A 26 mm torch cable curves down into the turning tool flange of a robot's wrist. The flange's steel tube has a 36 mm bore and a hard rim, which turns ±220° while the cable does not; the rim would saw through the jacket. Guard the cable there. Taking the upper face of the shaft seal round the tube as zero, the rim lies 1 mm below it. The fixed wrist body above has a 52 mm seat up to 2 mm, then a 44 mm hole that opens at 5 mm. Parts go in from below, the seal last. The cable leans on the edge and slides a little whenever the wrist bends. Make 500 a year.

The cable should only ever touch something that stands still and is smooth, so a ring goes into the fixed body just above the turning rim. Acetal slides well on a rubber jacket, and the ring is quickly turned from rod.

Its bore is 35 mm, half a millimetre inside the flange's 36 all round, so the cable meets the plastic before the steel. The upper edge, where the cable comes in at a slant, is rounded to 3.5 mm. The ring stands 0.5 mm out of the body, which keeps the cable off the hole's edge as well.

It needs no fastening. A collar of 51.6 × 2 mm fills the seat, the 43.8 mm neck stands in the hole, and the seal pressed in from below shuts the collar in. The loose fits, 0.4 and 0.2 mm, let it drop in by hand.

The part in OpenSCAD (millimetres):

```openscad
// Wrist bush. z points up from the wrist's centre, which lies 73 mm above the seal's upper face.

$fn = 180;

SEAL_J6_TOP = [40, 52, 7];
GUIDE_BORE = 35;
BODY_TOP = -68;
J6_SEAL_TOP = -73;
BUSH_COLLAR = 2;

FLANGE_WAY_D = 44;
BUSH_SEAT = J6_SEAL_TOP + BUSH_COLLAR;

edge = 0.4;   // edge chamfer
mouth = 3.5;  // the radius to which the bore's upper edge is rounded

// keeps the torch cable off the flange's rim; the seal shuts it in
module wrist_bush() {
    collar = (SEAL_J6_TOP[1] - 0.4) / 2;
    neck = (FLANGE_WAY_D - 0.2) / 2;
    bore = GUIDE_BORE / 2;
    end = BODY_TOP + 0.5;

    rotate_extrude()
        polygon(concat(
            [
                // outside
                [collar - edge, J6_SEAL_TOP],
                [collar, J6_SEAL_TOP + edge],
                [collar, BUSH_SEAT - edge],
                [collar - edge, BUSH_SEAT],
                [neck, BUSH_SEAT],
                [neck, end - edge],
                [neck - edge, end]
            ],
            // rounded mouth
            [for (a = [90 : 3 : 180])
                [bore + mouth + mouth * cos(a), end - mouth + mouth * sin(a)]],
            [
                // bore
                [bore, J6_SEAL_TOP + edge],
                [bore + edge, J6_SEAL_TOP]
            ]
        ));
}

wrist_bush();
```
